This panel is the left flank of a sprayer's lift-off cover, 100 a year, out in spray and sun. From the ground under the wheels' middle, it joins the roof's edge 360 mm out and 652 high, from 654 ahead to 872 behind, where a lap of the roof reaches 18 down the slope behind it and takes 4 mm rivets, 12 from the edge, at 600 and 135 ahead and 115, 500 and 830 behind; the hood's and back panel's lower corners, 360 out and 495 high, 869 ahead and 974 behind; and a fender rim 528.5 out, with M8 screws at 475 high, 294 ahead and 724 behind. Three lances pivot 432 out and 558 high, at 15, 205 and 395 behind, and swing 35 degrees each way about 47 degrees; they are unscrewed from outside, and a flush hose comes out near 570 behind. The engine, 280 to 630 ahead, needs air, and a lamp with feet 220 apart goes near the roof's edge, 281 ahead.

From the roof's edge the main face runs 170 mm out and 157 mm down, to a knee level with the hood's lower corners, so it slopes at about 43 degrees. The lances in mid-swing then stand square to it. A triangular cheek and a rear quarter lead to hood and back panel, and a short skirt hangs over the rim. All of it is one blank with four bends, so few seams need welding.

DC01 of 1.5 mm folds well and keeps the cover light enough to lift; the facets stiffen it.

Each lance gets an oval of 182 × 112 mm. The lance would pass through much less, but a hand and a spanner have to reach its nut. A fourth oval lets the hose out. All four end 24 mm from the roof's edge. The roof's lap takes 18 of these and the lips of the ovals' clip-on rubber trim 4.5, which leaves 1.5 mm between trim and lap. Ovals of 198 mm about the same middle would end 16 mm from the edge, so the lap would show 2 mm in them and block the trim. The trim's designer is asked for pieces of 492 mm, the length round an oval. A large window, a smaller one ahead of it and one in the cheek give the engine air. The skirt's screw holes are slots, 13 × 9 mm, which take up welding errors along the machine.

The part in CadQuery (millimetres):

```python
"""Left shoulder."""

import math
import cadquery as cq

SIDES = (1, -1)  # left, right
hull_x = 360
hull_t = 3
nose_y = -872
cover_screw_z = 475
skirt_screw_ys = (-294, 724)
cover_t = 1.5
cover_r = 2
rivet_edge = 12
roof_z, knee_z, skirt_x, hem_z = 652, 495, 530, 461
roof_y = (-654, 872)
knee_y = (-400, 847)
hood_y = nose_y + hull_t
back_y = 974
oval, oval_v, lance_ys, spare_oval_y = (182, 112), 116, (15, 205, 395), 570  # the ovals' trim ends 1.5 short of the roof's lap
engine_window, engine_window_r = [(-445, 108), (-352, 20), (-138, 20), (-138, 188), (-370, 188)], 15
small_window, small_window_r = [(-606, 207), (-497, 98), (-408, 207)], 8
facet_frame = 29
facet_lift = 3
shoulder_rivet_ys = (-600, -135, 115, 500, 830)
lamp_feet = 220
shoulder_lamp = (-281, 203)


def outline(points, radius):
    """A closed sketch through corners (a, b), all rounded."""
    return cq.Sketch().polygon([*points, points[0]]).vertices().fillet(radius)


def normal_of(facet):
    corners = [cq.Vector(p) for p in facet]
    return sum((a.cross(b) for a, b in zip(corners, corners[1:] + corners[:1])), cq.Vector()).normalized()


def shared_edge(a, b, facet):
    """The stretch of the edge a-b, as two distances from a, along which another facet joins it."""
    way, corners = (b - a).normalized(), [cq.Vector(p) for p in facet]
    for p, q in zip(corners, corners[1:] + corners[:1]):
        low, high = max(0, (q - a).dot(way)), min((b - a).Length, (p - a).dot(way))
        if max((p - a).cross(way).Length, (q - a).cross(way).Length) < 0.01 and high - low > 1:
            return low, high


def inset(corners, backs, normal):
    """The corners of a facet whose edges are each set back by a distance."""
    ways = [(b - a).normalized() for a, b in zip(corners, corners[1:] + corners[:1])]
    starts = [a + normal.cross(way) * back for a, way, back in zip(corners, ways, backs)]
    return [
        starts[k - 1]
        + ways[k - 1]
        * ((starts[k] - starts[k - 1]).cross(ways[k]).dot(normal) / ways[k - 1].cross(ways[k]).dot(normal))
        for k in range(len(corners))
    ]


def polygon_face(corners):
    return cq.Face.makeFromWires(cq.Wire.makePolygon(corners, close=True))


def fold(facets, t, radius, beside=()):
    """Folded sheet behind facets (corners anticlockwise, seen from outside), bent where two meet, and ending corner to corner with those beside it."""
    solids, bends = [], {}
    for i, facet in enumerate(facets):
        corners, normal, backs, joined = [cq.Vector(p) for p in facet], normal_of(facet), [], []
        for k, (a, b) in enumerate(zip(corners, corners[1:] + corners[:1])):
            backs.append(0)
            for j, other in enumerate([*facets, *beside]):
                if j != i and shared_edge(a, b, other):
                    angle = normal.getAngle(normal_of(other))
                    convex = normal.cross(normal_of(other)).dot(b - a) > 0
                    backs[k] = math.tan(angle / 2) * (t + 0.1 if j >= len(facets) else radius + t * convex)
                    if j < len(facets):
                        joined.append((k, j, math.degrees(angle), convex))
        flat = inset(corners, backs, normal)
        solids.append(cq.Solid.extrudeLinear(polygon_face(flat), normal * -t))
        for k, j, angle, convex in joined:
            bends.setdefault(frozenset((i, j)), []).append((flat[k], flat[(k + 1) % len(flat)], normal, angle, convex))
    for (a, b, normal, angle, convex), (p, q, *_) in bends.values():
        way = (b - a).normalized()
        start = a + way * max(0, (q - a).dot(way))
        end = a + way * min((b - a).Length, (p - a).dot(way))
        section = polygon_face([start, end, end - normal * t, start - normal * t])
        if convex:
            centre, axis = start - normal * (radius + t), way
        else:
            centre, axis = start + normal * radius, way * -1
        solids.append(cq.Solid.revolve(section, angle, centre, centre + axis))
    return cq.Workplane(obj=solids[0].fuse(*solids[1:]).clean())


def strip(line, x0, x1):
    """Facets along a line of (y, z), from x0 to x1; the outside lies to the right of the line's run."""
    return [[(x0, *a), (x0, *b), (x1, *b), (x1, *a)] for a, b in zip(line, line[1:])]


apex, crown = (hull_x, roof_y[0], roof_z), (hull_x, roof_y[1], roof_z)
knee_front, knee_rear = (skirt_x, knee_y[0], knee_z), (skirt_x, knee_y[1], knee_z)
hood_corner, back_corner = (hull_x, hood_y, knee_z), (hull_x, back_y, knee_z)
shoulder_facet = [apex, knee_front, knee_rear, crown]
cheek_facet = [apex, hood_corner, knee_front]
quarter_facet = [crown, knee_rear, back_corner]
cheek = [cq.Vector(p) for p in cheek_facet]
raised_cheek = inset(cheek, [0, facet_lift, 0], normal_of(cheek_facet))
hood_facet = strip([(roof_y[0], roof_z), (hood_y, knee_z)], -hull_x, hull_x)[0]
back_facet = strip([(back_y, knee_z), (roof_y[1], roof_z)], -hull_x, hull_x)[0]
shoulder_plane = cq.Plane(origin=(skirt_x, 0, knee_z), xDir=(0, 1, 0), normal=normal_of(shoulder_facet))
shoulder_slope = math.hypot(skirt_x - hull_x, roof_z - knee_z)
oval_places = [(y, oval_v) for y in (*lance_ys, spare_oval_y)]
shoulder_lamp_holes = [(shoulder_lamp[0] + w * lamp_feet / 2, shoulder_lamp[1]) for w in SIDES]
shoulder_rivets = [(y, shoulder_slope - rivet_edge) for y in shoulder_rivet_ys]


def skirt(a, b, start=0, end=0):
    """The upright facet under the edge a-b, cut short at its ends."""
    way = (cq.Vector(b) - cq.Vector(a)).normalized()
    p, q = cq.Vector(a) + way * start, cq.Vector(b) - way * end
    return [(p.x, p.y, hem_z), (q.x, q.y, hem_z), q, p]


cheek_plane = cq.Plane(origin=apex, xDir=cheek[1] - cheek[0], normal=normal_of(cheek_facet))
window = [cheek_plane.toLocalCoords(p).toTuple()[:2] for p in inset(cheek, [facet_frame] * 3, cheek_plane.zDir)]

shoulder = fold(
    [
        shoulder_facet,
        raised_cheek,
        quarter_facet,
        skirt(knee_front, knee_rear, 6, 3),
        skirt(knee_rear, back_corner, 3, 3),
    ],
    cover_t,
    cover_r,
    beside=[hood_facet, back_facet],
)
shoulder = (
    shoulder
    .cut(cq.Workplane(shoulder_plane).pushPoints(oval_places).slot2D(*oval, 90).extrude(3, both=True))
    .cut(cq.Workplane(shoulder_plane).placeSketch(outline(engine_window, engine_window_r)).extrude(3, both=True))
    .cut(cq.Workplane(shoulder_plane).placeSketch(outline(small_window, small_window_r)).extrude(3, both=True))
    .cut(cq.Workplane(cheek_plane).placeSketch(outline(window, 9)).extrude(3, both=True))
    .cut(cq.Workplane(shoulder_plane).pushPoints(shoulder_rivets).circle(4.2 / 2).extrude(3, both=True))
    .cut(cq.Workplane(shoulder_plane).pushPoints(shoulder_lamp_holes).circle(6.6 / 2).extrude(3, both=True))
    .cut(
        cq.Workplane("YZ", origin=(skirt_x, 0, 0))
        .pushPoints([(y, cover_screw_z) for y in skirt_screw_ys])
        .slot2D(13, 9)
        .extrude(3, both=True)
    )
)

result = shoulder
```
